This part joins a 130 mm square servo motor to its machine and holds the front bearing and shaft seal; 3,000 are needed a year. Measured from the mounting face, positive into the motor: the machine has a 110 H7 register for a 6 mm pilot and four M8 bolts on a 145 mm circle at 45°. The aluminium housing starts at 13 mm, with a 114 H7 bore, a 110 × 2 O-ring and four M6 threads at radius 63, at 30° and every 90° on. A 52 mm bearing lies from 7 to 22 mm, and a 42 mm seal from -4 to 3 mm, fitted from outside. A plate behind the bearing is drawn forward by three M4 screws at radius 40, at 90°, 210° and 330°. The winding starts at 30 mm. The bearing brings 612 N radially and up to 230 N axially, and peak torque is 16.2 N m. Oil reaches the front.

The bolts need solid 13 mm corners, which suit gravity die casting in A356 better than a thin-walled pressure casting. Elsewhere metal is saved: a 105 mm pocket surrounds a 62 mm bearing hub, and six 4 mm ribs tie the hub to the rim.

Pilot, spigot, bearing bore and seal seat are turned from both sides. The spigot is 113.92 mm across and 7 mm long; its 110.8 mm groove squeezes the 2 mm O-ring by 0.4 mm. The bearing's shoulder is relieved to 44 mm, so it touches only the outer ring. The hub stops at 21.8 mm, 0.2 mm short of the bearing's rear face, so the plate clamps the ring and not the hub.

Three bosses carry the M4 screws, with 8 mm counterbores in the pilot face that leave room for sealing washers. The M6 heads sink 6.5 mm, below the mounting face.

CAD program (CadQuery, mm):

```python
"""Front flange."""

from math import atan2, cos, degrees, hypot, radians, remainder, sin, tan
import cadquery as cq

FRAME = 130
BORE = 114  # of the housing, which takes the spigot
SPIGOT_D, SPIGOT_L = BORE - 0.08, 7  # e8 in H7
SPIGOT_GROOVE_D, SPIGOT_GROOVE_W, SPIGOT_GROOVE_AT = 110.8, 2.7, 2  # for an O-ring 110 x 2
TIE_R = 63
TIE_ANGLE = 30
TIE_CLEAR = 6.6
LEAD_IN = 0.5
FLANGE_STOCK = 1
FLANGE_DRAFT = 2
CORE_DRAFT = 2.5
FLANGE_T, FLANGE_CORNER = 13, 23
PILOT_D, PILOT_H = 110 - 0.02, 6
BOLT_CIRCLE, BOLT_HOLE = 145, 9
TIE_SINK_D, TIE_SINK = 11, 6.5
RECESS_D, RECESS_DEPTH = 100, 0.5
SEAL_D = 42
SEAL_W = 7
SEAL_AT = -4
SEAL_LEAD = 1
SEAL_END = SEAL_AT + SEAL_W
SEAL_STOP_D, RELIEF_D, RELIEF = 36, 44, 1  # the bearing's shoulder touches its outer ring only
FRONT_BEARING, FRONT_BEARING_AT = (25, 52, 15, 33.6, 7.94), 7  # 6205: bore, outside, width, inner ring, ball
RETAINER_AT = FRONT_BEARING_AT + FRONT_BEARING[2]
BEARING_PROUD = 0.2  # more than the ring's width may lack; the retainer's ears spring down by it
FLANGE_HUB_D, FLANGE_HUB_END, FLANGE_POCKET_D = 62, RETAINER_AT - BEARING_PROUD, 105
RETAINER_R, RETAINER_ANGLE, RETAINER_SCREWS = 40, 90, 3
RETAINER_SINK_D = 8
RETAINER_SINK = 8
RETAINER_BOSS_D = 12
RIB_T = 4


def rise(height, angle):
    """How far a drafted wall leans over its height."""
    return height * tan(radians(angle))


stock, draft = FLANGE_STOCK, FLANGE_DRAFT
pocket, hub = FLANGE_POCKET_D / 2, FLANGE_HUB_D / 2
rim, groove = FLANGE_T + SPIGOT_L, FLANGE_T + SPIGOT_GROOVE_AT


def is_joint(edge, count, width, reach):
    """Whether an edge lies where one of the ribs or bosses, spaced evenly about z, meets the casting."""
    x, y, z = edge.Center().toTuple()
    angle = radians(remainder(degrees(atan2(y, x)) - RETAINER_ANGLE, 360 / count))
    along, across = hypot(x, y) * cos(angle), hypot(x, y) * sin(angle)
    free = z > 2 and 33 < along < 45  # a rib's top edges, the lines up a boss's sides
    return hub - 2 < along < reach and abs(across) < width and z < FLANGE_HUB_END - 1 and not free


# (radius, z) points
FLANGE_FRONT = [(PILOT_D / 2 - LEAD_IN, -PILOT_H), (PILOT_D / 2, LEAD_IN - PILOT_H), (PILOT_D / 2, 0)]
FLANGE_SPIGOT = [(SPIGOT_D / 2, 0), (SPIGOT_D / 2, groove), (SPIGOT_GROOVE_D / 2, groove),
                 (SPIGOT_GROOVE_D / 2, groove + SPIGOT_GROOVE_W), (SPIGOT_D / 2, groove + SPIGOT_GROOVE_W),
                 (SPIGOT_D / 2, rim - LEAD_IN), (SPIGOT_D / 2 - LEAD_IN, rim)]
FLANGE_POCKET = [(pocket - rise(stock, CORE_DRAFT), rim), (pocket - rise(rim + stock, CORE_DRAFT), 0),
                 (hub + rise(FLANGE_HUB_END + stock, CORE_DRAFT), 0), (hub + rise(stock, CORE_DRAFT), FLANGE_HUB_END)]
FLANGE_BORE = [(FRONT_BEARING[1] / 2 + LEAD_IN, FLANGE_HUB_END), (FRONT_BEARING[1] / 2, FLANGE_HUB_END - LEAD_IN), (FRONT_BEARING[1] / 2, FRONT_BEARING_AT),
               (RELIEF_D / 2, FRONT_BEARING_AT), (RELIEF_D / 2, FRONT_BEARING_AT - RELIEF), (SEAL_STOP_D / 2, FRONT_BEARING_AT - RELIEF), (SEAL_STOP_D / 2, SEAL_END)]
RECESS_AT = RECESS_DEPTH - PILOT_H
FLANGE_SEAL_SEAT = [(SEAL_D / 2, SEAL_END), (SEAL_D / 2, RECESS_AT + SEAL_LEAD), (SEAL_D / 2 + SEAL_LEAD, RECESS_AT),
                    (RECESS_D / 2, RECESS_AT), (RECESS_D / 2 + RECESS_DEPTH, -PILOT_H)]

turned = (
    cq.Workplane("XZ")
    .polyline([*FLANGE_FRONT, *FLANGE_SPIGOT, *FLANGE_POCKET, *FLANGE_BORE, *FLANGE_SEAL_SEAT])
    .close()
    .revolve(360, (0, 0, 0), (0, 1, 0))
    .edges("%CIRCLE")
    .filter(lambda e: abs(e.Center().z) < 0.01 and e.radius() < pocket)
    .fillet(2)
)

outline = (
    cq.Sketch()
    .rect(FRAME - 2 * rise(stock, draft), FRAME - 2 * rise(stock, draft))
    .vertices()
    .fillet(FLANGE_CORNER - rise(stock, draft))
)
plate = (
    cq.Workplane("XY", origin=(0, 0, FLANGE_T))
    .placeSketch(outline)
    .extrude(-FLANGE_T, taper=draft)
    .cut(cq.Workplane("XY").circle(pocket + 1).extrude(FRAME, both=True))
)
flange = turned.union(plate)

# ribs
rib_l, spread = pocket - hub + 2, 2 * rise(FLANGE_T + 0.5, draft)
rib = (
    cq.Workplane("XY", origin=(0, 0, FLANGE_T))
    .rect(rib_l, RIB_T)
    .workplane(offset=-FLANGE_T - 0.5)
    .rect(rib_l + spread, RIB_T + spread)
    .loft(ruled=True)
)
ribs = (
    cq.Workplane("XY")
    .polarArray((hub + pocket) / 2, RETAINER_ANGLE, 360, 2 * RETAINER_SCREWS)
    .eachpoint(lambda loc: rib.val().moved(loc))
)
flange = (
    flange.union(ribs)
    .edges()
    .filter(lambda e: is_joint(e, 2 * RETAINER_SCREWS, RIB_T, pocket))
    .fillet(1.5)
)

# bosses under the retainer
bosses = (
    cq.Workplane("XY", origin=(0, 0, -0.5))
    .polarArray(RETAINER_R - 3, RETAINER_ANGLE, 360, RETAINER_SCREWS)
    .slot2D(6 + RETAINER_BOSS_D + 1, RETAINER_BOSS_D + 1)
    .extrude(FLANGE_HUB_END + 0.5, taper=draft)
)
flange = (
    flange.union(bosses)
    .edges()
    .filter(lambda e: is_joint(e, RETAINER_SCREWS, RETAINER_BOSS_D / 2 + 1, RETAINER_R + RETAINER_BOSS_D / 2 + 0.5))
    .fillet(1.5)
)

# screw holes; the sunk ones are drilled from the front
front = cq.Plane(origin=(0, 0, -PILOT_H), xDir=(1, 0, 0), normal=(0, 0, -1))
face = cq.Plane(origin=(0, 0, 0), xDir=(1, 0, 0), normal=(0, 0, -1))
result = (
    flange.copyWorkplane(cq.Workplane("XY", origin=(0, 0, FLANGE_T)))
    .polarArray(BOLT_CIRCLE / 2, 45, 360, 4)
    .hole(BOLT_HOLE)
    .copyWorkplane(cq.Workplane(face))
    .polarArray(TIE_R, -TIE_ANGLE, 360, 4)
    .cboreHole(TIE_CLEAR, TIE_SINK_D, TIE_SINK)
    .copyWorkplane(cq.Workplane(front))
    .polarArray(RETAINER_R, -RETAINER_ANGLE, 360, RETAINER_SCREWS)
    .cboreHole(4.5, RETAINER_SINK_D, RETAINER_SINK)
)
```
